- Function: fixes the top of a landing-gear strut under a quadcopter's floor plate.
- Datum: the point where the strut's axis meets the plate's underside.
- Plate: 3 mm thick, level. Two 4.5 mm holes lie in the plane of the strut's lean, 17 mm outward and 11 mm inward of the datum. Screws come from above.
- Strut: tube 16 mm outside with a 1.5 mm wall. It leans 18° from vertical, its foot outward, and ends 7.6 mm below the datum along its axis. A 3.2 mm cross hole, square to the plane of the lean, lies 18 mm below the datum.
- Load: 2.8 kN up the strut in a hard landing. The strut must not rattle or drop out in flight.
- A dealer must be able to change a bent strut.
- 400 a year; mud and rain.

The landing force should go straight into the plate, so the strut stands on the bore's flat floor: 2.8 kN on the tube's 68 mm² end is 41 MPa. The screws mainly hold the socket up.

The block is milled from 7075, 21 mm wide, with its top cut 18° off square to the bore so that it lies flat on the plate. Two M4 threads, 8.5 mm deep, run square to that seat. The outer one leans toward the bore and keeps about 3 mm of wall.

The bore is 16.05 mm and 30 mm deep, nearly two tube diameters. A 1.5 mm slit on the inner side and one M4 pinch screw near the mouth take up the play. A disc cutter makes the slit, which leaves its end round. A 3.2 mm cross hole takes a bolt through the strut, so it stays in even if the pinch loosens. Both come undone to change a strut.

CAD program (FreeCAD, mm):

```python
"""Leg socket. The origin is the datum; z runs up the strut's axis, 18 degrees off vertical, and +y points inward."""

from math import cos, radians
import FreeCAD as App
import Part
from FreeCAD import Vector

CLEAR = {3: 3.4, 4: 4.5, 5: 5.5}  # clearance holes
LEAD_IN = 0.5
LOWER_Z = 571
M4_THREAD, M4_DRILL = 8.5, 11.5
SKID_SLEEVE_D = 32
STRUT_L = 566
STRUT_START = 10
SPLAY = 18
SKID_Z = SKID_SLEEVE_D / 2
LEG_L = (LOWER_Z - SKID_Z) / cos(radians(SPLAY))
SOCKET_FLOOR = LEG_L - STRUT_START - STRUT_L
SOCKET_W, SOCKET_H, SOCKET_BORE, SOCKET_SEAT, SOCKET_SCREWS = 21, 38, 16.05, (-22, 16), (-17, 11)
SOCKET_HEEL, SOCKET_NOSE, SOCKET_LUG, SOCKET_PINCH = 13, 10.5, 19, (13.5, -30)
SOCKET_SLIT_W, SOCKET_SLIT_D, SOCKET_SLIT_AT = 1.5, 50, (28, -32)
STRUT_HOLE = 3.2
SOCKET_BOLT_Z = -18
X_AXIS = Vector(1, 0, 0)
UPRIGHT = App.Placement(Vector(0, 0, 0), App.Rotation(X_AXIS, SPLAY))  # the plate's directions, seen from the leaning strut


def half_section(points):
    """The half section of a turned piece."""
    corners = [Vector(x, 0, z) for x, z in points]
    return Part.Face(Part.makePolygon(corners + corners[:1]))


def mouth(diameter, size=LEAD_IN):
    """The lead-in of a bore that opens at z = 0 and runs toward -z."""
    return Part.makeCone(diameter / 2, diameter / 2 + size, size, Vector(0, 0, -size))


def blind_thread(size, thread, drilled):
    """A tapped hole from z = 0 toward -z, with the rest of its core hole."""
    core = {3: 2.5, 4: 3.3}[size] / 2
    section = half_section([(0, 0), (size / 2, 0), (size / 2, -thread), (core, -thread), (core, -drilled), (0, -drilled - 0.6 * core)])
    return section.revolve(Vector(0, 0, 0), Vector(0, 0, 1), 360)


def socket_side(x):
    """The leg socket seen square to the plane of the strut's lean, drawn at the given x."""
    seat = [UPRIGHT.multVec(Vector(x, *p)) for p in ((SOCKET_SEAT[1], -SOCKET_HEEL), (SOCKET_SEAT[1], 0), (SOCKET_SEAT[0], 0), (SOCKET_SEAT[0], -SOCKET_HEEL))]
    corners = seat + [Vector(x, -SOCKET_NOSE, -SOCKET_H), Vector(x, SOCKET_LUG, -SOCKET_H)]
    return Part.Face(Part.makePolygon(corners + corners[:1]))


def slit_side(x):
    """The round-topped slit, open at the bottom, drawn at the given x."""
    y, z = SOCKET_SLIT_AT
    r = SOCKET_SLIT_D / 2
    low_a, high_a = Vector(x, y - r, -2 * SOCKET_H), Vector(x, y - r, z)
    low_b, high_b = Vector(x, y + r, -2 * SOCKET_H), Vector(x, y + r, z)
    return Part.Face(Part.Wire([
        Part.LineSegment(low_a, high_a).toShape(),
        Part.Arc(high_a, Vector(x, y, z + r), high_b).toShape(),
        Part.LineSegment(high_b, low_b).toShape(),
        Part.LineSegment(low_b, low_a).toShape(),
    ]))


SOCKET_HOLES = [UPRIGHT * App.Placement(Vector(0, y, 0), App.Rotation()) for y in SOCKET_SCREWS]

socket = socket_side(-SOCKET_W / 2).extrude(Vector(SOCKET_W, 0, 0))
lug_corner = Vector(0, SOCKET_LUG, -SOCKET_H)
socket = socket.makeFillet(4, [e for e in socket.Edges if e.CenterOfMass.distanceToPoint(lug_corner) < 0.01])

bottom = App.Placement(Vector(0, 0, -SOCKET_H), App.Rotation(X_AXIS, 180))
socket = socket.cut(Part.makeCylinder(SOCKET_BORE / 2, SOCKET_H - SOCKET_FLOOR, Vector(0, 0, -SOCKET_H)))
socket = socket.cut(mouth(SOCKET_BORE).transformed(bottom.toMatrix()))
socket = socket.cut(slit_side(-SOCKET_SLIT_W / 2).extrude(Vector(SOCKET_SLIT_W, 0, 0)))
socket = socket.cut(Part.makeCylinder(CLEAR[4] / 2, SOCKET_W, Vector(-SOCKET_W / 2, *SOCKET_PINCH), X_AXIS))
socket = socket.cut(Part.makeCylinder(STRUT_HOLE / 2, SOCKET_W, Vector(-SOCKET_W / 2, 0, SOCKET_BOLT_Z), X_AXIS))
for place in SOCKET_HOLES:
    socket = socket.cut(blind_thread(4, M4_THREAD, M4_DRILL).transformed(place.toMatrix()))

result = socket.removeSplitter()
Part.show(result)
```
